In a micro servo, one slim shaft supports the output gear from below and turns the position sensor. Heights are in mm from the gear's underside.

- Gear: a pocket 1.16 across with a flat 0.38 from its axis, floor at +3.0. The shaft stays fixed in it.
- Fixed bearing: bore 1.24, from -4.7 to -2.55; side load up to 10 N.
- Another gear turns freely on the shaft between that bearing and 0, bore 1.24.
- Sensor rotor: top face -6.5, a funnel to -7.4, then a gripping land to -7.9 for a 1.2 shaft, its flat 0.24 deep. The rotor is open below, to -9.1.
- Both flats face the same way. The sensor must follow without lost motion, at one angle only, and a push on the gear must not rest on it.
- Travel ±100°; -10 to 50 °C, greased.
- 200,000 a year.

Both bores and both flats call for a 1.2 mm shaft, so the choices left are its length, its ends and its metal. I use drawn 304 stainless wire. The side load bends it most where it enters the gear, at the flat: 10 N x 3.6 mm / 0.128 mm³ = 280 MPa, which hard-drawn wire bears.

The length is 11.8, from the pocket's floor to -8.8. That takes the full section right through the gripping land.

Each end has one flat, 0.2 deep and 3.0 long. The lower flat ends at -5.8, so its shoulder stays 0.7 above the rotor and can't push on it. Both ends are pointed to 0.7 over 0.35, to find the pocket and the funnel. Since the ends are alike, the shaft can go in either way up.

A cold header cuts and points the wire quickly. The flats are then ground in one holding, because their depth sets the grip and their angle the sensor's centre.

The part in build123d (millimetres):

```python
"""Sensor shaft. Keys the output gear to the potentiometer, at one angle only; both ends are alike, with a point and a single flat.
z = 0 at its lower tip, 8.8 below the gear's underside."""

from build123d import *

CAP_H = 3.3
MIDDLE_H = 9.0
LOWER_SEAM = CAP_H
UPPER_SEAM = LOWER_SEAM + MIDDLE_H
DECK_T = 1.0
DECK_UNDER = MIDDLE_H - DECK_T
THRUST_PAD_H = 0.2
WELL_DEPTH = 0.4
POT_SEAT_H = 1.8
FACE_1 = 0.8
FACE_2 = 0.8
FACE_3 = 1.4
WHEEL_GAP = 0.3
GEAR_1_Z = UPPER_SEAM - WELL_DEPTH + THRUST_PAD_H
GEAR_2_Z = GEAR_1_Z + FACE_1 + WHEEL_GAP
GEAR_3_Z = GEAR_2_Z + FACE_2 + WHEEL_GAP
OUTPUT_Z = GEAR_3_Z + FACE_3 + WHEEL_GAP
SHAFT_D = 1.2
SHAFT_FLAT = 0.2
SHAFT_FLAT_L = 3.0
SHAFT_TIP_D, SHAFT_POINT_L, SHAFT_ENTRY = 0.7, 0.35, 2.3  # its points, and how far it enters the potentiometer
MOTOR_Z = LOWER_SEAM + DECK_UNDER
POT_Z = MOTOR_Z - POT_SEAT_H
SHAFT_Z = POT_Z - SHAFT_ENTRY
SHAFT_L = OUTPUT_Z + SHAFT_FLAT_L - SHAFT_Z
UP = (Align.CENTER, Align.CENTER, Align.MIN)


def shaft_profile():
    """Radius and height along the sensor shaft."""
    r, tip = SHAFT_D / 2, SHAFT_TIP_D / 2
    return [(0, 0), (tip, 0), (r, SHAFT_POINT_L), (r, SHAFT_L - SHAFT_POINT_L), (tip, SHAFT_L), (0, SHAFT_L)]


with BuildPart() as shaft:
    with BuildSketch(Plane.XZ):
        Polygon(*shaft_profile(), align=None)
    revolve(axis=Axis.Z)
    with Locations([(SHAFT_D - SHAFT_FLAT, 0, z) for z in (0, SHAFT_L - SHAFT_FLAT_L)]):
        Box(SHAFT_D, SHAFT_D, SHAFT_FLAT_L, align=UP, mode=Mode.SUBTRACT)

result = shaft.part
```
